An etch chamber needs an earthed guard over the pumping hole in its floor, to keep plasma and pieces of broken 200 mm wafers out of the well; four equal pieces share the ring, so 120 are needed a year. Measured from the chamber's axis and the floor's upper face, the hole is 230 across with a throat of 224 below it, a stem of 170 stands in its middle, each diagonal has two M4 threads 172 out and 6 to either side, a lift ring from 270 to 330 across hangs 4 above the floor, and the walls form a square of 410 with corners of radius 20. Each piece works in fluorine plasma and vacuum, comes out from above every month while a table 320 across stays on the stem, and together they leave at least the pump port's 8,170 mm² open.

The table decides the shape: a whole ring could not come off the stem past it. Each piece is therefore a quadrant with a tongue 24 wide that runs out under the lift ring to its two screws, whose heads stand clear of that ring. Slid 97 toward the chamber's corner, the quadrant has its inner corners 169 from the axis, past the ring's 165, and can be lifted.

It is laser cut from 5052 sheet, 2 thick, which leaves 2 under the lift ring. Hard anodising resists the fluorine; the faces under the screws stay bare, to earth the piece.

Six curved slots, 5 wide, lie in three rows at radii 93, 101 and 109, with 3 of metal between rows. The outermost edge is at 111.5, just inside the throat's 112. Four pieces open about 4 x 2,128 = 8,510 mm², a little more than the port. The inner edge clears the stem by 1.

CAD program (build123d, mm):

```python
"""Pump screen."""

from functools import cache
from build123d import *

UP = (0, 0, 1)
RIGHT = (1, 0, 0)
ON_BASE = (Align.CENTER, Align.CENTER, Align.MIN)


def pair(y, x=0):
    return [(x, -y), (x, y)]


CLEARANCE = {3: 3.4, 4: 4.5, 5: 5.5, 6: 6.6, 8: 9}
COUNTERBORE = {3: 6.5, 4: 8, 5: 10, 6: 11, 8: 15}
SCREEN_D, SCREEN_T, SCREEN_GAP, SCREEN_SLOT, SCREEN_RINGS, SCREEN_ARCS = 262, 2, 1, 5, (93, 101, 109), ((-41, -3), (3, 41))
SCREEN_TONGUE_L = 178
SCREEN_TONGUE_W = 24
SCREEN_HOLES = pair(6, 172)
STEM_D = 170


def level(points, z, x=0, y=0):
    return [(x + u, y + v, z) for u, v in points]


def facing(point, way):
    """A place whose z runs along way; on upright faces its x lies level."""
    return Plane(point, RIGHT if way[2] else (-way[1], way[0], 0), way).location


def drill(points, way, d, depth):
    with Locations(*[facing(p, way) for p in points]):
        Cylinder(d / 2, depth, align=ON_BASE, mode=Mode.SUBTRACT)


def screw_holes(points, way, size, depth, sunk=0):
    drill(points, way, CLEARANCE[size], depth)
    if sunk:
        drill(points, way, COUNTERBORE[size], sunk)


@cache
def make_pump_screen():
    """Four keep the plasma and broken wafers out of the well; each is drawn out by its tongue into a corner of the chamber"""
    with BuildPart() as screen:
        with BuildSketch():
            Circle(SCREEN_D / 2)
            RectangleRounded(2 * SCREEN_TONGUE_L, SCREEN_TONGUE_W, 2 * SCREEN_T)
            Circle(STEM_D / 2 + SCREEN_GAP, mode=Mode.SUBTRACT)
            with Locations((SCREEN_GAP / 2, 0)):
                Polygon((0, 0), (SCREEN_D, -SCREEN_D), (SCREEN_D, SCREEN_D), align=None, mode=Mode.INTERSECT)
            for r in SCREEN_RINGS:
                for start, end in SCREEN_ARCS:
                    SlotArc(Edge.make_circle(r, start_angle=start, end_angle=end), SCREEN_SLOT, mode=Mode.SUBTRACT)
        extrude(amount=SCREEN_T)
        screw_holes(level(SCREEN_HOLES, 0), UP, 4, SCREEN_T)
    return screen.part


result = make_pump_screen()
```
